Between two steel strips that slide in opposite directions, a small wheel has to pass the motion of one to the other over 16.5 mm. The strips are 2 mm thick with facing surfaces 2.4 mm either side of the wheel's axis, and have windows 2.71 mm long and 5.2 mm wide at 4.71 mm pitch, with edges rounded 0.3 mm toward the wheel; each pushes with up to 952 N, both in the same direction. The wheel runs greased in 3.3 mm bores, countersunk to 3.6 mm toward the wheel, in a zinc housing, 12 mm thick outside, whose bearing bosses begin 2.3 mm either side of mid-plane, and 600,000 wheels are needed a year.

Four teeth at 4.71 mm pitch make a pitch radius of 3 mm, which lies 0.6 mm inside each strip, on the flat faces of the rungs. The tips reach 4.35 mm, so they stay just within the strip's 2 mm. They are rounded to 0.8 mm to lead each tooth past the edge of its rung. The teeth are 0.3 mm thinner than the windows.

With all 952 N at a tip, 2.15 mm above a root 1.72 mm thick and 4.4 mm wide, the stress is about 940 MPa. That rules out ordinary pressed powder. The wheel is metal-injection-moulded in 42CrMo4, hardened to yield at about 1250 MPa and coated with zinc flake.

The two journals, 3.2 mm in diameter, share 1.9 kN. They reach 5.9 mm from mid-plane to use nearly the whole bore, which keeps the pressure on the zinc near 100 MPa.

The model, in FreeCAD:

```python
"""Reversing wheel. Its involutes rise from the pitch circle, which lies inside the ladders, so they push on the rungs' square faces."""

from math import acos, atan2, cos, hypot, pi, sin, sqrt, tan

import FreeCAD as App
import Part
from FreeCAD import Vector

BLEND = 0.3  # fillets at the roots of the teeth
ROOM = 0.2
LEAD = 0.4  # chamfers that lead the pieces together
BAR_T = 2  # no thicker than a rung is wide, so that the ladders can be pierced
JOURNAL_D = 3.2
JOURNAL_END = 5.9
MODULE, WHEEL_TEETH, WHEEL_TIP, WHEEL_ROOT, WHEEL_W, BACKLASH = 1.5, 4, 4.35, 2.2, 4.4, 0.3
TIP_R = 0.8  # rounded tips lead each tooth past the edge of its rung
WHEEL_R, PITCH = MODULE * WHEEL_TEETH / 2, pi * MODULE
WINDOW_L = PITCH - BAR_T


def involute(angle):
    return tan(angle) - angle


def polar(r, angle):
    return Vector(r * cos(angle), r * sin(angle), 0)


def spline(points):
    curve = Part.BSplineCurve()
    curve.interpolate(points)
    return curve


def gear_outline(base, root, tip, half, teeth, tip_r):
    """A disc with involute teeth; half is a tooth's half angle on the base circle."""
    # the centre of a tip's rounding lies on an involute parallel to the flank
    centre_r = tip - tip_r
    pressure = acos(base / centre_r)
    centre_a = half - tip_r / base - involute(pressure)
    flank_end = hypot(base, sqrt(centre_r**2 - base**2) + tip_r)

    # halfway round the tip's rounding
    turn = (pi / 2 - pressure) / 2
    x, y = centre_r + tip_r * cos(turn), tip_r * sin(turn)
    mid_r, mid_a = hypot(x, y), centre_a + atan2(y, x)

    radii = [base + (flank_end - base) * (k / 6) ** 2 for k in range(7)]
    flank = [(r, half - involute(acos(base / r))) for r in radii]
    outline = []
    for k in range(teeth):
        angle = 2 * pi * k / teeth
        rising = [polar(r, angle - a) for r, a in flank]
        falling = [polar(r, angle + a) for r, a in reversed(flank)]
        tip_start, tip_end = polar(tip, angle - centre_a), polar(tip, angle + centre_a)
        root_start = polar(root, angle + half)
        root_end = polar(root, angle + 2 * pi / teeth - half)
        outline += [
            Part.LineSegment(polar(root, angle - half), rising[0]),
            spline(rising),
            Part.Arc(rising[-1], polar(mid_r, angle - mid_a), tip_start),
            Part.Arc(tip_start, polar(tip, angle), tip_end),
            Part.Arc(tip_end, polar(mid_r, angle + mid_a), falling[0]),
            spline(falling),
            Part.LineSegment(falling[-1], root_start),
            Part.Arc(root_start, polar(root, angle + pi / teeth), root_end),
        ]
    return Part.Wire([curve.toShape() for curve in outline])


outline = gear_outline(
    WHEEL_R, WHEEL_ROOT, WHEEL_TIP, (WINDOW_L - BACKLASH) / WHEEL_R / 2, WHEEL_TEETH, TIP_R
)
outline.translate(Vector(0, 0, -WHEEL_W / 2))
teeth = Part.Face(outline).extrude(Vector(0, 0, WHEEL_W))

# the upright edges in the corners between the teeth and the root circle
corners = [
    edge
    for edge in teeth.Edges
    if abs(edge.CenterOfMass.z) < 0.01
    and abs(hypot(edge.CenterOfMass.x, edge.CenterOfMass.y) - WHEEL_ROOT) < 0.01
]
teeth = teeth.makeFillet(BLEND, corners)

journals = Part.makeCylinder(JOURNAL_D / 2, 2 * JOURNAL_END, Vector(0, 0, -JOURNAL_END))
wheel = teeth.fuse(journals)

# where the journals meet the wheel
wheel = wheel.makeFillet(
    ROOM,
    [e for e in wheel.Edges if e.isClosed() and abs(e.CenterOfMass.z) < JOURNAL_END - LEAD],
)
# the ends of the journals
wheel = wheel.makeChamfer(
    LEAD,
    [e for e in wheel.Edges if e.isClosed() and abs(e.CenterOfMass.z) > JOURNAL_END - LEAD],
)

result = wheel
Part.show(result)
```
